When the drone is folded, its four outer booms must stay where the user puts them, even if the craft is carried on its side. Each hinge needs 0.3 N m of drag, shared by two identical washers. That is 80 washers a year.

The hinge's moving knuckle is nylon, 8.6 mm in diameter and 7.6 mm thick. It turns on a brass bush of 3.95 mm between two nylon cheeks that are 9.9 mm apart. The bush is 9.8 mm long, and the pivot screw draws the cheeks onto it. The cheeks' eyes are 9.6 mm across, with a 0.6 mm chamfer on their inner rims. One washer fills the gap on each side of the knuckle.

The knuckle, bush and washers are put together first and pushed sideways into the fork as one, so the bush must not drop out on the way. The hinge turns through up to 172°, by hand, a few times a day, in dust and damp.

With the cheeks drawn onto the bush, the gap on each side is (9.8 − 7.6) / 2 = 1.1 mm. Rubber that is thicker than this makes its own pressure, with no spring or adjustment. I take 1.5 mm EPDM sheet of 80 Shore A, squeezed by 0.4 mm, or 27%.

Each washer owes 0.15 N m. At a mean rubbing radius of about 3.2 mm that is 47 N of drag, or roughly 1 MPa over its face. The first set must confirm it, as rubber friction varies with dust and wet.

The outside is 8.6 mm, flush with the knuckle, to which the washer is bonded; it then slides on the cheek and round the bush, but not on the knuckle. The cheeks' chamfers squeeze it as it enters. The bore is 3.7 mm, 0.25 mm under the bush, and holds the bush during assembly. Laser-cut rubber varies by about 0.1 mm, so a bore of 3.9 mm could come out at 4 mm and let the bush drop. At its widest, the 3.7 mm bore is still 0.15 mm under the bush.

Laser cutting gives both diameters at once and needs no die.

The model, in FreeCAD:

```python
"""Friction washer. It keeps a folded section where it is put, and the bush in the knuckle while the two go into the fork.."""

import FreeCAD as App
import Part
from FreeCAD import Vector

KNUCKLE_R = 4.3
FRICTION_T = 1.5  # a washer of 80 Shore A is bonded on each side of the knuckle and squeezed by 0.4; the two hold 0.3 N m, the section's weight at 3 g
BUSH_D = 3.95
BUSH_GRIP = 0.25  # the bore is so much under the bush, as laser-cut rubber varies by about 0.1

washer = Part.makeCylinder(KNUCKLE_R, FRICTION_T)
bore = Part.makeCylinder((BUSH_D - BUSH_GRIP) / 2, FRICTION_T + 2, Vector(0, 0, -1))
washer = washer.cut(bore)

result = washer
Part.show(result)
```
